In a small toy gearbox an idler passes the drive from a 10-tooth pinion to a 30-tooth gear. Both are acetal, module 0.5, 20 degree pressure angle, with a profile shift of +0.3. From the idler's axis the pinion is 11.25 mm away and the gear 16.25 mm. The idler turns at about 73 rpm on a fixed 2 mm steel pin, between two bosses 5.1 mm apart; the gear's 3 mm face starts 0.4 mm from one of them. A clutch limits the pinion to 18 mN m, which may all go through one idler. Grease is put in once, for life. At two to a toy, 200,000 a year are wanted.

The distances fix the teeth: 2 x 11.25 / 0.5 - 10 = 35, and the other mesh agrees. Both neighbours are shifted by +0.3, so the idler takes -0.3 and the centres stay standard.

The worst tooth force is 18 / 2.5 = 7.2 N. On a 3 mm face with a form factor of 0.35 that bends a tooth with 7.2 / (3 x 0.5 x 0.35) = 14 MPa, well inside what nylon takes. Nylon against acetal also wears less than acetal on itself.

A 4.4 mm hub runs past the teeth on both sides, to 4.7 mm in all, so only the hub rubs on the bosses, with 0.4 mm of end play. Its length also steadies the gear on the pin. The bore is 2.2 mm, which gives a moulded bearing 0.2 mm of play to run freely on the pin. Damp doesn't close it: the gear swells as a whole, and its bore grows a little too. Between hub and rim the web is 1.4 mm thick and central, which keeps the moulded gear flat and round.

The model, in CadQuery:

```python
"""Idler."""

from math import acos, cos, pi, radians, sin, tan
import cadquery as cq

DRAFT = 0.6
LEAD = 0.3
PIN = 2.0
MODULE, PRESSURE, BACKLASH, SHIFT, FACE = 0.5, 20, 0.05, 0.3, 3
IDLER = 35
RUN = 0.2
HUB = 4.4


def teeth(count, shift=0.0, thin=BACKLASH):
    """An involute gear's outline, with a tooth on +X."""
    pitch, involute = MODULE * count / 2, lambda a: tan(a) - a
    base, tip, root = pitch * cos(radians(PRESSURE)), pitch + MODULE * (1 + shift), pitch - MODULE * (1.25 - shift)

    def half(r):
        return (pi / 2 + 2 * shift * tan(radians(PRESSURE)) - thin / MODULE) / count + involute(radians(PRESSURE)) - involute(acos(base / max(r, base)))

    def at(r, way, k):
        angle = 2 * pi * k / count + way * half(r)
        return r * cos(angle), r * sin(angle)

    middle = (base + tip) / 2
    gear = cq.Workplane("XY").moveTo(*at(root, -1, 0))
    for k in range(count):
        if k > 0:
            gear = gear.lineTo(*at(root, -1, k))
        gear = (
            gear.lineTo(*at(base, -1, k))
            .threePointArc(at(middle, -1, k), at(tip, -1, k))
            .lineTo(*at(tip, 1, k))
            .threePointArc(at(middle, 1, k), at(base, 1, k))
            .lineTo(*at(root, 1, k))
        )
    return gear.close()


def web(count, hub):
    """Cores a gear out between hub and rim, from both faces."""
    return (
        cq.Workplane("XY")
        .pushPoints([(0, 0)])
        .circle(MODULE * count / 2 - 2)
        .circle(hub / 2 + 0.1)
        .extrude(FACE / 2 - 0.7)
    )


def make_idler():
    core = web(IDLER, HUB)
    gear = (
        teeth(IDLER, -SHIFT)
        .extrude(FACE)
        .cut(core)
        .cut(core.translate((0, 0, FACE / 2 + 0.7)))
    )

    low, high = -0.2, FACE + 1.5
    wide = HUB / 2 + (high - low) * tan(radians(DRAFT))
    hub = (
        cq.Workplane("XZ")
        .polyline([(0, low), (wide, low), (HUB / 2, high), (0, high)])
        .close()
        .revolve(360, (0, 0), (0, 1))
    )

    bore = cq.Workplane("XY", origin=(0, 0, low)).circle((PIN + RUN) / 2).extrude(high - low)
    return (
        gear.union(hub)
        .cut(bore)
        .faces("<Z")
        .edges(cq.selectors.RadiusNthSelector(0))
        .chamfer(LEAD)
    )


result = make_idler()
```
